Behind the thin front panel of a shuttle cart, a sensor stand has to be anchored between two 25 mm square steel posts with inner faces 255 mm apart and front faces in one plane. From the midpoint between the posts, the stand's M6 screws come through the panel at x = ±40 mm, a camera's M12 nut (21 mm across its corners) sits at x = 0, and a cable grommet 18 mm across sits at x = -82; the stand's foot bears 17 mm above and below the screws. The stand and its sensors weigh 2.6 kg with their centre up to 178 mm above the screws, road shocks reach 5 g, and 100 are built each year.

At 5 g the sensors pull with 128 N, which makes 23 Nm about the screw line. The foot tips on its edge 17 mm away, so each of the two screws pulls with about 0.7 kN. That is too much to leave to a thin panel.

I use a flat S235 bar, 255 x 50 x 8 mm, laser-cut and welded between the posts, flush with their fronts. The panel then lies flat across all three.

The 8 mm thickness gives each M6 thread 1.3 diameters of engagement, so the stand's screws need no nuts behind. A 30 mm hole in the middle leaves more than 4 mm round the camera's nut. A 22 mm hole passes the grommet and its cable.

The part in FreeCAD (millimetres):

```python
"""Nose bar. Takes the lidar stand's screws, behind the fascia."""

import FreeCAD as App
import Part
from FreeCAD import Vector

SIDES = (1, -1)  # left, right
LIGHT = (25, 25, 2.5)
HORN_X = 140
LIDAR_LEAD_X = -82
HANGER_X = 40
ARM_PLATE_T = 8

HALF_LIGHT = LIGHT[0] / 2

half = HORN_X - HALF_LIGHT

piece = Part.makeBox(2 * half, 50, ARM_PLATE_T, Vector(-half, -25, 0))
holes = [(0, 0, 30), (LIDAR_LEAD_X, 0, 22), *((s * HANGER_X, 0, 6) for s in SIDES)]
for x, y, d in holes:
    piece = piece.cut(Part.makeCylinder(d / 2, ARM_PLATE_T + 2, Vector(x, y, -1)))

result = piece
Part.show(result)
```
